Each front leg of a walking robot starts at a servo that swings it fore and aft. The mount joins this servo to the body. Datum: the servo's axis at mid-depth; x down, y toward the output end, z outward along the axis (mm).
- Servo case: 35.6 wide, flange faces at z ±15. M2.5 lugs in both flanges at x 15, y 5, −12 and −29.
- Between the flanges the body ends at x 12. A cable socket 4.9 thick lies against it near the tail, and its plug must come out with the servo in place.
- Robot body: flat seat at x 25.1. M3 screws come up at y 3 and −27, z ±9; holes for 4 mm pegs, 3.5 deep, at y 3 and −27, z 0.
- Loads: 2.5 N m about the axis; 32 N at the foot, 129 outward, tilts the mount with 4.1 N m.
- The same piece should serve left and right. Four a year.

A U-shaped channel grips the two flanges and leaves the space between them open. From the body at x 12 to the web at x 18.1 there are 6 mm, so the plug slides out along the channel. The section is symmetrical about mid-depth, which lets one shape serve both sides.

The cheeks have 0.2 mm of play. A 0.8 mm slit beside each one lets the lug screws draw it shut, while the flange edges stop on ledges. Only the outer lugs are used. The servo's torque puts 2.5 N m / (4 × 17 mm) = 37 N on each screw, and the tilt adds 4.1 N m / (2 × 30 mm) = 68 N. The worst one carries 105 N, or 15 MPa where its 2.5 mm bear on a 2.8 mm cheek, which PA12 stands.

The tilt of 4.1 N m, shared by two screws over 18 mm, pulls about 114 N on each. The servo's torque, over rows 30 mm apart, adds 2.5 N m / (2 × 30 mm) = 42 N, so the worst screw holds about 156 N. The screws enter brass inserts in a 7 mm web, since threads cut in nylon would wear when the leg is changed. Two printed pegs locate the mount.

It is powder-printed in PA12 on end, so that each layer holds the whole U and the cheeks don't bend across layers.

The model, in FreeCAD:

```python
"""Front mount. The cradle under the servo that swings a front leg, in that servo's frame."""

import FreeCAD as App
import Part
from FreeCAD import Vector


class SMALL:  # MX-28
    width, flange, body, row, lugs, face = 35.6, 15, 12, 15, (5, -12, -29), 21


LUG_PLATE = 2.2
PLAY, LEAD_IN = 0.3, 0.5
FIT = 0.2  # a side, in channels; the screws draw the cheeks shut, with 1 to 2% of strain
CHEEK, LUG_MARGIN = 3, 4  # a cheek lies on a servo flange and runs past its last screw
RELIEF, SLIT, LEDGE = 3.2, 0.8, 4  # the flange stops on a ledge; a slit beside it lets the cheek spring
NUT_ROOM = 6.4  # in the ledges, for the corners of the lug nuts
PEG, PEG_HEIGHT = 4, 3  # two locate the mount on the robot's body
CRADLE_WEB = 7
CRADLE_ROWS = (3, -27)  # of screws and pegs
CRADLE_SCREWS = [(y, z) for y in CRADLE_ROWS for z in (-9, 9)]
CLEAR_LUG = 2.9


def rod(diameter, start, end):
    start, end = Vector(*start), Vector(*end)
    return Part.makeCylinder(diameter / 2, (end - start).Length, start, end - start)


def bore(diameter, depth, mouth, lead_in=LEAD_IN):
    """A hole below a face towards +X, with a chamfered mouth."""
    x, y, z = mouth
    cone = Part.makeCone(diameter / 2, diameter / 2 + lead_in, lead_in, Vector(x - lead_in, y, z), Vector(1, 0, 0))
    return rod(diameter, (x - depth, y, z), mouth).fuse(cone)


def mirrored(points):
    """Completes half an outline across its second coordinate."""
    return [*points, *[(u, -v) for u, v in reversed(points) if v]]


def round_corners(shape, radius, x, z):
    """Rounds the two edges along Y at x and either side of the middle, at z and -z."""
    edges = [e for e in shape.Edges
             if abs(e.BoundBox.XLength) < 0.01 and abs(e.BoundBox.ZLength) < 0.01
             and abs(e.CenterOfMass.x - x) < 0.01 and abs(abs(e.CenterOfMass.z) - z) < 0.01]
    return shape.makeFillet(radius, edges)


def channel(s, web, length):
    """A U that grips the two flanges on a servo's +X side, in the servo's frame. web: x of its inner and outer face."""
    edge, seat, root = s.body + PLAY, s.width / 2, s.width / 2 + RELIEF
    ledge, inner, outer = s.flange - LEDGE, s.flange + FIT, s.flange + CHEEK
    section = [(web[0], ledge), (seat, ledge), (seat, inner - SLIT), (root, inner - SLIT), (root, inner),
               (edge + LEAD_IN, inner), (edge, inner + LEAD_IN), (edge, outer), (web[1], outer)]
    points = [Vector(x, length[0], z) for x, z in mirrored(section)]
    face = Part.Face(Part.makePolygon(points + points[:1]))
    shape = face.extrude(Vector(0, length[1] - length[0], 0))
    shape = round_corners(shape, 0.5, root, inner)
    return round_corners(shape, 1.5, web[1], outer)


def nut_rooms(s, lugs):
    return [rod(NUT_ROOM, (s.row, y, s.flange - LUG_PLATE + PLAY), (s.row, y, LUG_PLATE - PLAY - s.flange)) for y in lugs]


def lug_holes(s, lugs):
    return [*nut_rooms(s, lugs), *[rod(CLEAR_LUG, (s.row, y, s.face), (s.row, y, -s.face)) for y in lugs]]


def peg(x, y, z):
    """A locating peg on a face towards +X, with a chamfered tip."""
    shank = PEG_HEIGHT - LEAD_IN
    tip = Part.makeCone(PEG / 2, PEG / 2 - LEAD_IN, LEAD_IN, Vector(x + shank, y, z), Vector(1, 0, 0))
    return rod(PEG, (x, y, z), (x + shank, y, z)).fuse(tip)


CRADLE_FACE = SMALL.width / 2 + PLAY + CRADLE_WEB
SIDE_SPAN = (SMALL.lugs[0] + LUG_MARGIN, SMALL.lugs[2] - LUG_MARGIN)

cradle = channel(SMALL, (SMALL.width / 2 + PLAY, CRADLE_FACE), SIDE_SPAN)
cradle = cradle.cut(lug_holes(SMALL, SMALL.lugs[::2]))
cradle = cradle.cut([bore(4, RELIEF + CRADLE_WEB, (CRADLE_FACE, y, z), 0.3) for y, z in CRADLE_SCREWS])
cradle = cradle.fuse([peg(CRADLE_FACE, y, 0) for y in CRADLE_ROWS])

result = cradle.removeSplitter()
Part.show(result)
```
